A mopping robot's two wheels sit under a round turret disc that swivels without end on the vertical drive shaft. This part joins disc and shaft. Zero is the disc's top face; up is positive.

- **Disc:** ABS, 98 mm across, 2 mm thick, with a central hole of 9.65 mm. It has two 3 mm holes on a 38 mm radius, at 60 and −90 degrees, for 2.6 × 8 mm tapping screws from below.
- **Shaft:** stainless, 4 mm across up to +6, then 5 mm up to a 7.5 mm collar whose underside is at +10.5. A pinion's flat end faces up at −6.5.
- **Plate above:** flat underside at +9, with a 12.4 mm hole. The turret may rise 2 mm, and this part must then stop it.

The shaft turns in it at 260 rpm, pressing down with 4.2 N. Wheel forces try to tilt it. A hand on the robot brings 100 N down through the plate, which will bend. Damp air, some grease. 100,000 a year.

The part is a plain bearing and an end stop in one. Acetal runs well on stainless steel, and moulding forms both in a single piece.

The bearing is 16.7 mm long between collar and pinion, which leaves 0.3 mm of end play. Its bore is stepped like the shaft: 4.15 mm at the lower end, 5.15 mm just above the step. The shaft is guided at two separated places, which resists tilting. The step lies 0.5 mm below the shaft's own, so thrust comes on the top face and not inside. One tapered pin forms the whole bore. A 9.5 mm spigot centres the part in the disc.

An inner ring on a 10 mm radius is 7 mm high and meets the plate after 2 mm of rise. An outer ring on a 38 mm radius is 1 mm lower. It touches only when a hand bends the plate, and then shortens the plate's span. Six ribs tie the rings together, and two bosses in the outer ring take the screws.

The part in build123d (millimetres):

```python
"""Turret journal. The turret's bearing on the drive shaft, between the pinion and the collar: a land at each end, so that it cannot cock. Its inner ring
ends the float on the drive plate, and the lower, outer ring bears only under a hand's weight."""

import math
from build123d import *

DRAFT = 1
FIT_DRAFT = 0.6
WALL = 2
THIN_WALL = 1.6
PILOT_D = 2.1
BOSS_D = 5.5
PLAY, CLOSE_PLAY = 0.2, 0.15  # on the diameter: for the chamfer at the bore's mouth; for the bore on the shaft
DISC_SCREW_R, DISC_SCREW_ANGLES = 38, (60, -90)
JOURNAL_D, JOURNAL_NOSE, JOURNAL_H, JOURNAL_LAND, SPIGOT_D = 8.4, 6.2, 10.5, 4.5, 9.5
STOP_R, STOP_H, STOP_GAP = 10, 7, 1
SHAFT_D = 5
NECK_D = 4
SLEEVE_D = 7.3


def polar(radius, angle, z=0):
    return Vector(radius, 0, z).rotate(Axis.Z, angle)


def post(d, root, tip, mode=Mode.ADD, draft=DRAFT):
    """A drafted boss or core pin from height root to height tip, d across at its tip."""
    length = abs(tip - root)
    foot = Plane((0, 0, root), z_dir=(0, 0, tip - root))
    if draft:
        add(Solid.make_cone(d / 2 + length * math.tan(math.radians(draft)), d / 2, length, foot), mode=mode)
    else:
        add(Solid.make_cylinder(d / 2, length, foot), mode=mode)


def lead_in(d, mouth, way, size=0.4):
    """A 45 degree chamfer on a hole's mouth; way is +1 if the hole runs up from there."""
    post(d - 0.2, mouth, mouth + way * (size + 0.1), Mode.SUBTRACT, draft=45)


def pilot(mouth, end):
    """The drafted hole that a tapping screw forms its thread in."""
    post(PILOT_D - 2 * abs(end - mouth) * math.tan(math.radians(FIT_DRAFT)), mouth, end, Mode.SUBTRACT, FIT_DRAFT)
    lead_in(PILOT_D, mouth, math.copysign(1, end - mouth), 0.3)


def block(length, width, root, tip, mode=Mode.ADD, draft=DRAFT):
    """A drafted rib or pocket from height root to height tip, length by width at its tip."""
    lean, height = abs(tip - root) * math.tan(math.radians(draft)), abs(tip - root)
    foot = Plane((0, 0, root), x_dir=(1, 0, 0), z_dir=(0, 0, tip - root))
    add(Solid.extrude_taper(Face(Wire.make_rect(length + 2 * lean, width + 2 * lean)), (0, 0, height), draft).moved(foot.location), mode=mode)


with BuildPart() as journal:
    for radius, height in ((DISC_SCREW_R, STOP_H - STOP_GAP), (STOP_R, STOP_H)):
        post(2 * radius + THIN_WALL, 0, height)
        post(2 * radius - THIN_WALL - 0.25, height, 0, Mode.SUBTRACT)
    with PolarLocations(DISC_SCREW_R / 2 + 1.5, 6):
        block(DISC_SCREW_R - 3, THIN_WALL, 0, STOP_H - 2.5)
    with Locations([polar(DISC_SCREW_R, angle) for angle in DISC_SCREW_ANGLES]):
        post(BOSS_D, 0, STOP_H - STOP_GAP + 0.2)
        pilot(0, STOP_H)
    post(JOURNAL_D, 0, JOURNAL_H, draft=FIT_DRAFT)
    post(SPIGOT_D, 0, -WALL, draft=0)
    post(SLEEVE_D, -WALL, -JOURNAL_NOSE, draft=FIT_DRAFT)
    post(NECK_D + CLOSE_PLAY, JOURNAL_H, -JOURNAL_NOSE, Mode.SUBTRACT, FIT_DRAFT)
    post(SHAFT_D + CLOSE_PLAY, JOURNAL_H, JOURNAL_H - JOURNAL_LAND - 0.5, Mode.SUBTRACT, FIT_DRAFT)
    lead_in(SHAFT_D + PLAY, JOURNAL_H, -1, 0.3)

result = journal.part
```
